A slotted nut on a valve's stem loads the packing through disc springs, and this piece keeps the nut from turning on the stem while both swing 90° at 20 changes an hour. The stem has a 13.9 mm square from the nut's top face upwards; the M20 x 1 nut is 32 mm across and 6 mm high, with four slots 4 mm wide and cut down to a 28 mm circle; a drive stands 1.5 mm above the nut, and the well round it is 41.5 mm wide. Spring friction can drag on the nut with 0.15 x 950 N x 12 mm = 1.7 N·m, the air is plant air at -20 to 80 °C, the piece must lift off so that the nut can be reset, and the yearly need is 3,000.

With only 1.5 mm between nut and drive, the lock has to be thin sheet. It is laser cut from 0.8 mm stainless steel 304 and bent, which needs no die at 3,000 a year.

A 20 mm square plate drops over the stem's square with a 14.2 mm hole. Two arms 3.7 mm wide run out from it and bend down 4 mm into opposite slots of the nut, with 0.3 mm of play. Their inner faces stand 28.6 mm apart, just outside the slots' 28 mm floor. The bends above them, with an inner radius of 0.8 mm, rest on the top edges of the slots' floors and hold the plate 0.2 mm above the nut.

The drag of 1.7 N·m puts 1,700 / (2 x 14.7) = 58 N on each tab. Where the arm leaves the plate, this bends it with about 58 x 4.7 / 1.8 = 150 MPa, against a yield of about 205; it is still to be tested.

Nothing fastens it. The drive leaves it 1.5 - 0.8 - 0.2 = 0.5 mm to rise, and the tabs reach 3.8 mm into the slots. With the drive off, it lifts out by hand. The nut can then be set in quarter turns, which is 0.25 mm of spring travel each.

The part in FreeCAD (millimetres):

```python
"""Lock saddle. Sits on the stem's square, with its tabs in two slots of the nut."""

import math

import FreeCAD as App
import Part
from FreeCAD import Vector

PLAY = 0.1
SQUARE = 14
NUT_ROOT = 28
SADDLE_T = 0.8
SADDLE_W = 20
SADDLE_TAB = 3.7
SADDLE_LEG = 4


def channel(width, y, z, leg_end, t, r):
    """Sheet bent down on both sides; y and z are its inner faces."""
    def at(py, pz):
        return Vector(-width / 2, py, pz)

    def bend_middle(radius):
        d = radius * math.sqrt(0.5)
        return at(y - r + d, z - r + d)

    profile = Part.Wire([
        Part.makeLine(at(0, z), at(y - r, z)),
        Part.Arc(at(y - r, z), bend_middle(r), at(y, z - r)).toShape(),
        Part.makeLine(at(y, z - r), at(y, leg_end)),
        Part.makeLine(at(y, leg_end), at(y + t, leg_end)),
        Part.makeLine(at(y + t, leg_end), at(y + t, z - r)),
        Part.Arc(at(y + t, z - r), bend_middle(r + t), at(y - r, z + t)).toShape(),
        Part.makeLine(at(y - r, z + t), at(0, z + t)),
        Part.makeLine(at(0, z + t), at(0, z)),
    ])
    half = Part.Face(profile).extrude(Vector(width, 0, 0))
    return half.fuse(half.mirror(Vector(0, 0, 0), Vector(0, 1, 0))).removeSplitter()


def plate(side):
    return Part.makeBox(side, side, SADDLE_T, Vector(-side / 2, -side / 2, 0))


p = channel(SADDLE_TAB, NUT_ROOT / 2 + 0.3, 0, -SADDLE_LEG, SADDLE_T, SADDLE_T)
p = p.fuse(plate(SADDLE_W)).removeSplitter()
p = p.cut(plate(SQUARE + 2 * PLAY))

result = p.removeSplitter()
Part.show(result)
```
